Close the top of a lift tower, and keep the lead screw's upper bearing from climbing out of its seat. Zero is the top edge of the tower's 60 mm wide shell, on the screw's axis; the shell reaches 38.5 mm behind the axis. Its side walls are notched 14.5 mm deep from 11 to 32.5 mm ahead of the axis. The front panel, 4 mm thick, starts at 32.5 mm and sends up a 20 mm wide tab 3 mm high. The bearing is 19 mm across, in a seat open at the top, with its upper face at -8.5 mm; it needs 0.5 mm of endwise float. The block around it ends at -5 mm and has M3 threads 14 mm either side, 10.5 mm forward. The screw's end stays inside the bearing. On the right a moving steel tongue passes 32 mm from the axis. Splashes and wiping, 100 pieces a year.

One piece has to be lid, notch filler and bearing keeper, with features pointing down at several depths. Milled, that means a lot of waste; moulded, it needs a tool that 100 a year won't repay. Sintered white PA12 gives it all at once.

A 3 mm plate covers shell and front panel. It is 60 mm wide, so the tongue passes 2 mm away. A hollow crown 9 mm high, with 3 mm walls and a 2.5 mm roof, gives the bosses and the sleeve their length. Two ears, 2 mm thick, drop 14 mm into the shell's notches, and a 21 x 5 mm pocket, open only from below, holds the panel's tab. The tab is as high as the plate is thick, so a plain slot would go right through, and the 0.5 mm gap around the tab would lead splashes into the tower behind the panel. A step on the plate, 25 mm wide and 2.5 mm high, therefore joins the crown's front and roofs the pocket: 2 mm of PA12, 0.5 mm above the tab.

The sleeve is 18.2 mm outside and 14.5 mm inside. It enters the bearing's seat with 0.4 mm around it and stops 0.5 mm above the outer ring, so the bearing floats but can't leave. Two 8 mm bosses land on the block and take the screws' clamping, so the roof isn't bent.

The model, in CadQuery:

```python
"""Tower cap. The brief's zero, the shell's top edge on the screw's axis, is at (0, 261.5, 424) here; the front looks toward -Y."""

import cadquery as cq

SHEET = 1.5
TOWER_W, TOWER_FRONT, TOWER_BACK, TOWER_TOP, FRONT_T = 60, 225, 300, 427, 4
NECK_Y = TOWER_FRONT + FRONT_T
CAP_T, CROWN_H, EAR_L, EAR_H, TAB_W = 3, 9, 21, 14, 20
SHELL_TOP = TOWER_TOP - CAP_T
SPINE_T = 10
SPINE_TOP = 407
SPINE_Y = TOWER_BACK - SHEET - SPINE_T
SCREW_OFF = 27
SCREW_BEARING = (6, 19, 6)  # 626
LIFT_Y = SPINE_Y - SCREW_OFF
TOP_BLOCK_H = 12
TOP_BEARING_Z, FLOAT = SPINE_TOP + 2.5, 0.5
CAP_SCREWS = [(-14, 251), (14, 251)]
SEAM = 0.5


def at(y, z):
    """A level workplane on the cap's middle line."""
    return cq.Workplane("XY", origin=(0, y, z))


w, top = TOWER_W / 2, TOWER_TOP + CROWN_H
FROM_FRONT = (True, False, False)

plate = (
    at(TOWER_FRONT - 2, SHELL_TOP)
    .box(TOWER_W, TOWER_BACK - TOWER_FRONT + 2, CAP_T, centered=FROM_FRONT)
    .edges("|Z")
    .fillet(3)
)
crown = (
    at(LIFT_Y - 6, TOWER_TOP)
    .rect(TOWER_W - 8, 50)
    .extrude(CROWN_H)
    .edges("|Z")
    .fillet(6)
    .faces(">Z")
    .edges()
    .fillet(2.5)
)
hollow = at(LIFT_Y - 6, SHELL_TOP).rect(TOWER_W - 14, 44).extrude(top - 2.5 - SHELL_TOP)

# a step roofs the tab's pocket against splashes
step = at(TOWER_FRONT - 2, TOWER_TOP).box(
    TAB_W + 5, LIFT_Y - 30 - (TOWER_FRONT - 2), 2.5, centered=FROM_FRONT
)
tab_pocket = at(TOWER_FRONT - SEAM, SHELL_TOP).box(
    TAB_W + 2 * SEAM, FRONT_T + 2 * SEAM, CAP_T + SEAM, centered=FROM_FRONT
)

ears = (
    at(NECK_Y + EAR_L / 2, SHELL_TOP)
    .pushPoints([(-(w - 1), 0), (w - 1, 0)])
    .rect(2, EAR_L)
    .extrude(-EAR_H)
)

boss_z = SPINE_TOP + TOP_BLOCK_H
bosses = at(0, boss_z).pushPoints(CAP_SCREWS).circle(8 / 2).extrude(top - 2 - boss_z)

keep = TOP_BEARING_Z + SCREW_BEARING[2] + FLOAT  # a sleeve shuts the top bearing in
sleeve = at(LIFT_Y, keep).circle((SCREW_BEARING[1] - 0.8) / 2).extrude(top - 2 - keep)
bore = at(LIFT_Y, keep).circle(14.5 / 2).extrude(top - 2.5 - keep)

screw_holes = at(0, top).pushPoints(CAP_SCREWS).circle(3.5 / 2).extrude(-20)

result = (
    plate.union(crown)
    .cut(hollow)
    .union(step)
    .cut(tab_pocket)
    .union(ears)
    .union(bosses)
    .union(sleeve)
    .cut(bore)
    .cut(screw_holes)
)
```
